Three shelves of a serving robot hang between two side frames. Please design the front member of the left frame, from the deck up and back to the rear elbow.

Datum: the middle of its foot on the deck; y rearward, z up, mm. The foot stands flat on the deck, and a 20 × 30 sill joins it from behind. The elbow's mouth, 20 wide and 30 high, is at y 493, z 698, and faces level forward. Shelf undersides are at z 208, 433 and 638. Below each, a bracket bolts to the rail's inner side with two M5 screws, 11 and 23 mm down, wherever the rail passes.

Guests reach in from the front, so keep the upper levels open there. The brackets bring up to 42, 51 and 79 N, from the bottom up. 600 a year, wiped daily.

To open the upper levels the rail leans back from its foot, and it must arrive level at the elbow. It starts 15° off upright, curves through 24° at a radius of 1,040 mm, then 51° at 170: together 90°. The wide curve is rolled, the tighter one bent.

The section is 30 × 20 × 1.2 mm S235 tube, the elbow's own size, so the weld can be ground flush. Its deep side lies in the plane of bending. The brackets land 51, 127 and 252 mm behind the foot. If the foot took all their load alone, it would see about 29 N m, or 32 MPa.

The foot is cut level with the deck. Six 7 mm holes in the inner wall take M5 rivet nuts; the outer wall stays closed and easy to wipe.

CAD program (build123d, mm):

```python
"""Left rail."""

import functools
import math
from build123d import *

RIVET_HOLE = 7
DECK_Z = 385
TUBE = 20
TUBE_WALL = 1.5
TUBE_R = 2.5
RAIL_W, RAIL_H, RAIL_WALL, RAIL_R = 20, 30, 1.2, 2  # across the robot, and in the frame's plane
RAIL_FOOT_Y, RAIL_LEAN, CREST_Z = -251, 15, 1083  # on the centre line
RAIL_BENDS = [(1040, 24), (170, 51)]  # radius and angle, from below
UPRIGHT_Y = 263
ELBOW_R = 21
SHELF_Z = (593, 818, 1023)
LUG_DROP = (11, 23)  # the screws' heads lie below the lug's bend
CUT = Mode.SUBTRACT


def sin(degrees):
    return math.sin(math.radians(degrees))


def cos(degrees):
    return math.cos(math.radians(degrees))


def rail_arcs():
    """The front rail's bends as (centre, radius, lean at the start, angle), from the rail's foot."""
    leans = [RAIL_LEAN, RAIL_LEAN + RAIL_BENDS[0][1]]
    z = CREST_Z - DECK_Z - sum(r * (sin(a + turn) - sin(a)) for a, (r, turn) in zip(leans, RAIL_BENDS))
    y, arcs = z * sin(RAIL_LEAN) / cos(RAIL_LEAN), []
    for a, (r, turn) in zip(leans, RAIL_BENDS):
        centre = (y + r * cos(a), z - r * sin(a))
        arcs.append((centre, r, a, turn))
        y, z = centre[0] - r * cos(a + turn), centre[1] + r * sin(a + turn)
    return arcs


def rail_y(z):
    """How far the rail's centre line lies behind its foot, z above the deck."""
    for (cy, cz), r, a, _ in reversed(rail_arcs()):
        if z >= cz + r * sin(a):
            return cy - math.sqrt(r * r - (z - cz) ** 2)
    return z * sin(RAIL_LEAN) / cos(RAIL_LEAN)


FRONT_LUGS = [(rail_y(z - sum(LUG_DROP) / 2 - DECK_Z), z - DECK_Z) for z in SHELF_Z]
RAIL_NUTS = [(y, z - drop) for y, z in FRONT_LUGS for drop in LUG_DROP]


def circles(d, spots=((0, 0),), plane=Plane.XY):
    with BuildSketch(plane) as shape:
        with Locations(*spots):
            Circle(d / 2)
    return shape.sketch


def tube_section(plane, w=TUBE, h=TUBE, wall=TUBE_WALL, r=TUBE_R):
    with BuildSketch(plane) as section:
        RectangleRounded(w, h, r)
        RectangleRounded(w - 2 * wall, h - 2 * wall, r - wall, mode=CUT)
    return section.sketch


@functools.cache
def make_left_rail():
    """Its foot on the deck is the origin."""
    start = Vector(0, sin(RAIL_LEAN), cos(RAIL_LEAN)) * -RAIL_H
    with BuildPart() as rail:
        with BuildLine(Plane.YZ) as path:
            arcs = [CenterArc(centre, r, 180 - lean, -turn) for centre, r, lean, turn in rail_arcs()]
            Line((start.Y, start.Z), arcs[0] @ 0)
            Line(arcs[1] @ 1, (UPRIGHT_Y - ELBOW_R - RAIL_FOOT_Y, CREST_Z - DECK_Z))
        sweep(tube_section(Plane(start, x_dir=(1, 0, 0), z_dir=-start), RAIL_W, RAIL_H, RAIL_WALL, RAIL_R), path.wire())
        split(bisect_by=Plane.XY)
        extrude(circles(RIVET_HOLE, RAIL_NUTS, Plane.YZ), -RAIL_W, mode=CUT)
    return rail.part


result = make_left_rail()
```
